On each side of a delivery robot one rocking arm joins a hub-motor wheel and a front castor, so that both share the load. From the pivot's centre the wheel axle lies 100 mm behind and 32.5 mm below, the damper's M8 pin (threaded end 13 mm long, its first 2.8 mm undercut) 117 mm behind and 25 mm above. A 24.25 × 12.5 mm slot in the castor's 8 mm foot plate is centred 88 mm ahead, the plate's top 12 mm below. The pivot tube has a 22 mm spigot. Beyond its shoulder the axle has 11.7 mm of 16 mm shaft with flats 13 mm apart, then an M12 thread. The castor's stem stands 22 mm outboard of that shoulder, and its wheels trail by 20 mm. Loads are 215 N at the tyre, 320 N at the castor and 18 N m of motor torque. The arm swings from −10 to +9 degrees on wet-mopped floors. We need 4,000 a year, for left and right.

A flat plate without handed features serves both sides, so I laser-cut it from 12 mm S235, which also welds well to tube and foot. Over wet floors it would rust if left bare, so it is painted after welding, with the M8 thread, the tube's bore and the faces against which axle and pin are tightened masked; paint under these would creep and loosen them.

The thickness follows the axle: 12 mm is just more than the 11.7 mm flats, so the nut clamps the plate. It also gives the M8 pin 9 mm of thread behind its undercut. The axle's slot is 13.3 mm wide and opens downward; the robot's weight keeps the axle at its top, and the motor can drop out. Motor torque puts about 18 N m / 9.3 mm = 1.9 kN on the flats' edges.

Round the 22.2 mm pivot hole the arm is 46 mm tall. When the robot backs, the castor's wheels swing ahead of their stem and bend it there with at most 320 × 108 = 35 N m, or 9 MPa. Swung outboard, they twist the narrower nose with 320 × 48 = 15 N m, about 15 MPa. A 24 mm tenon drops 8 mm through the foot plate and locates it for welding.

The part in FreeCAD (millimetres):

```python
"""Swing arm. Drawn flat about its pivot. The axle's flats bear in a slot that opens downward, so the robot's weight keeps it home."""

import math
import FreeCAD as App
import Part
from FreeCAD import Vector

SHELF_T = 8
CASTOR_HIGH = 95
SHELF_TOP = CASTOR_HIGH + SHELF_T
CASTOR_YS = (-188, 168)
WHEEL_D = 165
AXLE_Z = WHEEL_D / 2
AXLE_D = 16
AXLE_FLATS = 13
PIVOT = (-100, 115)
DAMPER_FOOT = (17, 140)
ARM_T = 12
SPIGOT_D = 22
FOOT_HALF = 26
TENON_HALF = 12


def contour(points):
    """A closed wire through (u, v) or (u, v, corner radius)."""
    corners = []
    for before, here, after in zip(points[-1:] + points[:-1], points, points[1:] + points[:1]):
        at, radius = Vector(here[0], here[1], 0), here[2] if len(here) > 2 else 0
        if radius <= 0:
            corners.append([at])
            continue
        back = (Vector(before[0], before[1], 0) - at).normalize()
        on = (Vector(after[0], after[1], 0) - at).normalize()
        half = math.acos(back.dot(on)) / 2
        run = radius / math.tan(half)
        middle = (back + on).normalize() * (radius / math.sin(half) - radius)
        corners.append([at + back * run, at + middle, at + on * run])
    edges = []
    for corner, following in zip(corners, corners[1:] + corners[:1]):
        if len(corner) == 3:
            edges.append(Part.Arc(*corner).toShape())
        if (following[0] - corner[-1]).Length > 1e-6:
            edges.append(Part.LineSegment(corner[-1], following[0]).toShape())
    return Part.Wire(edges)


ARM_AXLE, ARM_EYE, ARM_NOSE = [(y - PIVOT[0], z - PIVOT[1]) for y, z in ((0, AXLE_Z), DAMPER_FOOT, (CASTOR_YS[0], SHELF_TOP))]


def axle_section(play):
    width = AXLE_FLATS + play
    flats = Part.makeBox(width, 2 * AXLE_D, ARM_T, Vector(-width / 2, -AXLE_D, 0))
    return Part.makeCylinder((AXLE_D + play) / 2, ARM_T).common(flats)


(u, v), (eye_u, eye_v), (nose_u, nose_v) = ARM_AXLE, ARM_EYE, ARM_NOSE
tenon = [(nose_u + way * TENON_HALF, nose_v - down) for way, down in ((-1, 0), (-1, SHELF_T), (1, SHELF_T), (1, 0))]
nose = [(nose_u - FOOT_HALF + 6, nose_v + 16, 6), (nose_u - FOOT_HALF + 6, nose_v), *tenon, (nose_u + FOOT_HALF + 8, nose_v, 10), (-20, -23, 40)]
horn = [(eye_u + 15, v + 10, 30), (eye_u + 15, eye_v + 15, 14), (eye_u - 15, eye_v + 15, 14), (eye_u - 18, v + 22, 12)]
outline = nose + [(14, -23, 40), (u - 30, v - 19, 20), (u + 21, v - 19, 8)] + horn + [(u - 34, v + 22, 30), (14, 23, 30), (-40, 23, 40)]

arm = Part.Face(contour(outline)).extrude(Vector(0, 0, ARM_T))
arm = arm.cut(Part.makeCylinder(SPIGOT_D / 2 + 0.1, ARM_T))
mouth = Part.makeBox(AXLE_FLATS + 0.3, 40, ARM_T, Vector(-(AXLE_FLATS + 0.3) / 2, -40, 0))
slot = axle_section(0.3).fuse(mouth).removeSplitter()
arm = arm.cut(slot.translated(Vector(u, v, 0)))
arm = arm.cut(Part.makeCylinder(8 / 2, ARM_T, Vector(eye_u, eye_v, 0)))

result = arm.removeSplitter()
Part.show(result)
```
